Please design the wheel that takes the second reduction in a servo, 49 : 11, and passes 0.32 N m at stall to a pinion above it on the same axis. Heights in mm, from the top of the wheel beneath.

- Driven by: 11 teeth, module 0.3, shift +0.4, hardened, axis 9.1 away, teeth from 0 to 1.85.
- On our axis stands a fixed tower 7.6 across up to 3.4, then a pad 3.2 across up to 3.75.
- The pinion to be carried starts at 3.8. Its lower end is 4.02 across and 1.5 long; above that it is 4.7 across.
- Also 9.1 away, another pinion, 6.4 across, turns from 2.05 upward. Above 6.4 a wheel passes over us.

Greased, sealed in. 200,000 a year.

The drive comes in low and leaves high, with a fixed tower between. So the wheel is a cup: teeth at the bottom, a hub over the tower, and a roof that holds the pinion.

The teeth are 49 at module 0.3, with a shift of -0.05 to suit the 9.1 mm distance. They are 15.3 mm across and pass under the neighbouring pinion, so they are 1.4 mm wide and end 0.2 mm below it. Beside that pinion the hub may be at most 5.9 mm in radius. I make it 5.3, with an 8.6 mm room inside: a 1 mm wall, and 0.5 mm clear of the tower.

The roof is 1.5 mm thick and bored 4 mm, a 0.02 mm press on the pinion.

Stall puts about 43 N on the teeth. I turn the blank from 16MnCr5, hob it and case-harden it. The hub is smaller than the tooth roots, so the hob runs out freely. The bore is ground after hardening to keep the press fit true.

CAD program (CadQuery, mm):

```python
"""Second wheel. z = 0 is its underside, 0.45 mm above the top of the wheel beneath."""

import math
import cadquery as cq

EDGE_BREAK = 0.15
PRESSURE_ANGLE, BACKLASH = 20, 0.015  # off each gear's teeth
WHEEL_2 = (0.3, 49, -0.05)
WHEEL_2_H = 1.4
WHEEL_2_BORE = 4
HUB_D, HUB_H, HUB_CHAMFER = 10.6, 4.85, 0.4
HUB_ROOM_D, HUB_ROOF = 8.6, 1.5  # the hub is a cup over the fixed tower


def tip_d(gear):
    module, teeth, shift = gear
    return module * (teeth + 2 + 2 * shift)


def teeth_outline(gear):
    """An involute gear with one tooth on +x."""
    module, teeth, shift = gear
    pressure = math.radians(PRESSURE_ANGLE)
    base, tip = module * teeth / 2 * math.cos(pressure), tip_d(gear) / 2
    root = module * (teeth / 2 - 1.25 + shift)
    thickness = module * (math.pi / 2 + 2 * shift * math.tan(pressure)) - BACKLASH
    pitch = 2 * math.pi / teeth

    def polar(radius, angle):
        return (radius * math.cos(angle), radius * math.sin(angle))

    def flank(radius, side, tooth):
        roll = math.acos(min(base / radius, 1))
        half = thickness / (module * teeth) + math.tan(pressure) - pressure - math.tan(roll) + roll
        return polar(radius, tooth * pitch + side * half)

    blend = root + 0.35 * module  # where the hob's round tip leaves the flank
    radii = [blend + (tip - blend) * share for share in (0, 0.15, 0.4, 0.7, 1)]
    outline = cq.Workplane("XY").moveTo(*flank(blend, -1, 0))
    for k in range(teeth):
        outline = (
            outline
            .spline([flank(r, -1, k) for r in radii[1:]], includeCurrent=True)
            .threePointArc(polar(tip, k * pitch), flank(tip, 1, k))
            .spline([flank(r, 1, k) for r in radii[-2::-1]], includeCurrent=True)
            .threePointArc(polar(root, (k + 0.5) * pitch), flank(blend, -1, (k + 1) % teeth))
        )
    return outline.close()


hub = cq.Workplane("XY").circle(HUB_D / 2).extrude(HUB_H).faces(">Z").edges().chamfer(HUB_CHAMFER)
room = cq.Workplane("XY").circle(HUB_ROOM_D / 2).extrude(HUB_H - HUB_ROOF)

wheel = (
    hub
    .union(teeth_outline(WHEEL_2).extrude(WHEEL_2_H))
    .cut(room)
    .faces(">Z")
    .workplane(origin=(0, 0, HUB_H))
    .cskHole(WHEEL_2_BORE, WHEEL_2_BORE + 2 * EDGE_BREAK, 90)
)

result = wheel
```
